Glass, coated sheet, boards and film run over this soft outer layer of an idler roller. It must grip them, damp noise and leave no scratches or marks. It surrounds a plain steel core, 32 mm outside and 110 mm long, and covers its whole length. The goods run 20 mm from the core's axis and are flat across the width. Run-out must stay under 0.15 mm relative to two bearing seats in the core's ends, each 25.985 mm in diameter and 8 mm deep, which are still empty at this stage.

The goods press with up to 500 N spread over the width, push sideways with 100 N and move at up to 1.5 m/s. If the roller jams, they skid across it. The air is dusty and dry, at 5 to 50 °C. We need 3,000 a year, plus other lengths in small batches.

Black rubber can mark glass, and hard plastic grips poorly, so I choose polyurethane of 90 Shore A. The core and the running height leave a layer 4 mm thick. I keep the face straight so that flat goods bear across it, and chamfer both outer edges by 0.5 mm, because a sharp elastomer corner tears easily.

An injection tool for each length would not pay at these numbers. The cover is hot-cast around the primed core in a plain mould instead. A skid at a friction coefficient of 0.8 drags with 400 N. Over a strip 8 × 110 mm that shears the bond by 0.45 MPa, while a sound primed bond bears several MPa. The bore can therefore be a plain 32 mm, without keys or grooves.

The casting is made oversize and turned to 40 mm on a mandrel in the two bearing seats, so the face runs true to them. Its ends finish flush with the core.

CAD program (build123d, mm):

```python
"""Cover. Tread, cast round the core and finished flush with its ends."""

from build123d import *

ROLLER_D = 40
LENGTH = 110
COVER_CHAMFER = 0.5
CORE_D = 32

with BuildPart() as cover:
    Cylinder(ROLLER_D / 2, LENGTH)
    chamfer(cover.edges().filter_by(GeomType.CIRCLE), COVER_CHAMFER)
    Hole(CORE_D / 2)

result = cover.part
```
